Two identical halves, 600 pieces a year, hang a granule spreader from the spout of a drone's hopper and come off for washing. The datum is the spout's axis and the plane where the two parts meet. Below it the spreader's flange has a radius of 66.7 mm and a rim 3 mm thick; its underside falls inward at 20° to a neck of 65.2 mm radius. Above it the spout's soft polyethylene bead has a radius of 67.1 mm and a rim 8.5 mm high; its top rises inward at 20° to the spout, about 64 mm in radius. Other parts leave room from 6.5 mm below the plane to 15.5 mm above it. Spreader and granules pull down with up to 120 N, in vibration, wet and fertiliser.

Bead and flange already have 20° flanks, so a band of V section wedges them together all round with only two screws. Glass-filled nylon doesn't corrode, and one mould makes both halves.

- The groove's radius is 67.1 mm. It grips the bead and clears the harder flange by 0.4 mm, so the rim lets the wedge close by that much.
- The lips reach in to 65.6 mm under the flange and 64.6 mm over the bead. The smaller overlap, 1.1 mm, gives about 450 mm² in all, so 120 N presses with only 0.27 MPa.
- Behind the groove the wall is 2.6 mm thick.
- The halves' faces stay 3 mm apart, so they don't meet before the wedge is tight. The lower lip stands 0.4 mm off the neck, so lip and rim both let the band close by 0.4 mm, which takes up 0.3 mm as the soft bead settles or if it is moulded low. A lip at 65.4 mm would stop the band on the neck after 0.2 mm, and take up just 0.15 mm.
- Ears 4 mm thick carry M4 screws at a radius of 75 mm, nearly level with the joint. That is 2.3 mm below the groove's middle, so their pull twists the band a little and draws the lower lip in harder than the upper one.
- The ears stand free, 5.3 mm from wall to screw, on a root of 10.4 x 4 mm. An M4's usual 2 N m, about 2500 N, would bend it with some 480 MPa; moist nylon bears about 110, so the ears would break and the spreader could fall. Each time the spreader goes back on, the screws are therefore tightened with a torque screwdriver, to only 0.2 N m beyond the lock nut's own drag. That is about 250 N and 48 MPa, and the wedge still clamps with far more than 120 N.

The model, in FreeCAD:

```python
"""Neck clamp. Half of a V-band. It grips the soft bead and clears the flange's rim, and its ears stay apart, so the screws wedge bead and flange together.
z runs up the spout's axis; the plane where the two parts meet lies at z = 126.5 (NECK_TOP)."""

import math
import FreeCAD as App
import Part
from FreeCAD import Vector

SPOUT_R = 63
BEAD_R = 67.1
BEAD_H = 8.5
FLANK = 20
NECK_TOP = 126.5
BOX_TOP = 120
NECK_SCREW_R = 75
NECK_SCREW_Z = 127
NECK_R, NECK_FLANGE_R, NECK_FLANGE, BAND_WALL, BAND_GAP, BAND_EAR, BAND_EAR_R = 65.2, 66.7, 3, 2.6, 3, 4, 5.5  # two half bands draw the neck's flange and the spout's bead together


def tan(degrees):
    return math.tan(math.radians(degrees))


def turned(profile):
    """A profile of (radius, place along the axis), revolved."""
    points = [Vector(r, 0, h) for r, h in profile]
    return Part.Face(Part.makePolygon(points + points[:1])).revolve(Vector(0, 0, 0), Vector(0, 0, 1), 360)


def lower_flank(r):
    """A point of the cone under the neck's flange."""
    return r, NECK_TOP - NECK_FLANGE - (NECK_FLANGE_R - r) * tan(FLANK)


def upper_flank(r):
    """A point of the cone over the spout's bead."""
    return r, NECK_TOP + BEAD_H + (BEAD_R - r) * tan(FLANK)


BAND_R, BAND_LIP_R = BEAD_R, NECK_R + 0.4  # the lip clears the neck by as much as the groove clears the flange's rim
BAND_SECTION = [lower_flank(BAND_R), lower_flank(BAND_LIP_R), (BAND_LIP_R, BOX_TOP + 0.3), (BAND_R + BAND_WALL, BOX_TOP + 1.5), (BAND_R + BAND_WALL, NECK_TOP + BEAD_H + 1.8),
                (SPOUT_R + 1.6, NECK_TOP + BEAD_H + 3.6), upper_flank(SPOUT_R + 1.6), upper_flank(BAND_R)]

face, seat = BAND_GAP / 2, BAND_GAP / 2 + BAND_EAR
part = turned(BAND_SECTION).common(Part.makeBox(200, 100, 50, Vector(-100, face, 100)))

lean = BAND_EAR * tan(2)
z0, z1 = NECK_SCREW_Z - BAND_EAR_R + 0.3, NECK_SCREW_Z + BAND_EAR_R - 0.3
for s in (1, -1):  # ears; their screws are tightened to only 0.2 N m beyond the lock nut's drag
    x0, x1 = sorted((s * (BAND_R + 0.5), s * NECK_SCREW_R))
    boss = Part.makeCone(BAND_EAR_R + lean, BAND_EAR_R, BAND_EAR, Vector(s * NECK_SCREW_R, face, NECK_SCREW_Z), Vector(0, 1, 0))
    web = Part.makeWedge(x0, face, z0, z0 + lean, x0 + lean, x1, seat, z1, z1 - lean, x1 - lean)
    rod = Part.makeCylinder(4.4 / 2, seat, Vector(s * NECK_SCREW_R, 0, NECK_SCREW_Z), Vector(0, 1, 0))
    part = part.fuse(boss).fuse(web).removeSplitter().cut(rod)

result = part.removeSplitter()
Part.show(result)
```
